- One shaft drives two pistons and two fans of a vacuum pump from a motor in its middle, at about 1,400 rpm.
- Stations in mm, from the rotor's middle toward each end.
- Rotor core: bore 17, 20 to each side; it drives the shaft.
- Ball bearings: bore 12, at 35 to 45 in front and 33.4 to 43.4 at the rear.
- Eccentrics: two identical ones, bore 10, at 50.5 to 72, each with an M5 set screw at 68. The pistons must run half a turn apart.
- Fans: for a 10 mm shaft end, at 72 to 78, with a spring washer up to 78.9. Front and rear fans must not be swapped.
- Guards: closed from 84.5 outward.
- Loads: 177 N across the shaft at 57, at either end; torque up to 1.06 N·m.
- Quantity: 20,000 a year.

Bending is mild. The rear piston's 177 N acts 18.6 mm from the middle of its bearing: 3.3 N·m, or 19 MPa in a 12 mm shaft. Plain C45 is enough. It is turned from bar, its flats are milled and its seats ground.

The diameter steps down from 17 to 12 to 10 mm. Everything therefore goes on from the ends, and the shoulders locate bearings and eccentrics. The rotor seat is 17.03 mm, so the core grips by 0.03 mm. The bearing seats are 12.01 mm. The ends are 9.98 mm, so the eccentrics slide on.

From station 64 each end has a flat for set screw and fan. The two flats lie on opposite sides, which sets identical eccentrics half a turn apart. They stand 4 mm and 3.5 mm from the axis, so a fan bored for the rear flat won't pass over the front end.

A groove of 9.6 mm diameter at 78.9 takes a circlip. The shaft stops at 82, 2.5 mm short of the guard.

CAD program (FreeCAD, mm):

```python
"""Shaft."""

import FreeCAD as App
import Part
from FreeCAD import Vector

CYLINDER = 57  # station of each cylinder
MAIN_BEARING = (12, 32, 10)
RING_FIT = 0.01
ROTOR_FIT = 0.03
WAVE_H, FAN_WAVE_H = 1.6, 0.9  # wave washers as fitted
SHAFT_D, END_D, END_PLAY, SHAFT_END = 17, 10, 0.02, CYLINDER + 25
FLATS, FLAT_FROM = (4, 3.5), CYLINDER + 7  # front and rear differ, so that the fans can't be swapped
ECCENTRIC = CYLINDER - 6.5
ECCENTRIC_L = 21.5
FAN = ECCENTRIC + ECCENTRIC_L
FAN_L = 6
FAN_FACE = FAN + FAN_L
CLIP, CLIP_GROOVE, CLIP_GROOVE_W = FAN_FACE + FAN_WAVE_H, 9.6, 1.1  # DIN 471
WEB = 45


def turned(*points):
    """Revolves the section (r, z) about Z."""
    corners = [Vector(r, 0, z) for r, z in points]
    face = Part.Face(Part.makePolygon(corners + corners[:1]))
    return face.revolve(Vector(0, 0, 0), Vector(0, 0, 1), 360)


def shaft_profile(shoulder):
    """One end of the shaft, from its tip to the shoulder of the main bearing."""
    end, seat, body = (END_D - END_PLAY) / 2, (MAIN_BEARING[0] + RING_FIT) / 2, (SHAFT_D + ROTOR_FIT) / 2
    return [(end - 0.5, SHAFT_END), (end, SHAFT_END - 0.5), (end, ECCENTRIC), (seat - 0.2, ECCENTRIC), (seat, ECCENTRIC - 0.6),
            (seat, shoulder), (body - 0.2, shoulder), (body, shoulder - 1)]


FRONT_SHOULDER = WEB - MAIN_BEARING[2]
REAR_SHOULDER = FRONT_SHOULDER - WAVE_H

shaft = turned((0, -SHAFT_END), *[(r, -z) for r, z in shaft_profile(REAR_SHOULDER)], *shaft_profile(FRONT_SHOULDER)[::-1], (0, SHAFT_END))
for angle, flat in zip((0, 180), FLATS):  # opposite flats set the pistons half a turn apart
    flat_cut = Part.makeBox(END_D, END_D, SHAFT_END, Vector(flat, -END_D / 2, FLAT_FROM))
    groove = Part.makeCylinder(END_D, CLIP_GROOVE_W, Vector(0, 0, CLIP))
    groove = groove.cut(Part.makeCylinder(CLIP_GROOVE / 2, CLIP_GROOVE_W, Vector(0, 0, CLIP)))
    for tool in (flat_cut, groove):
        shaft = shaft.cut(tool.rotated(Vector(0, 0, 0), Vector(0, 1, 0), angle))

result = shaft
Part.show(result)
```
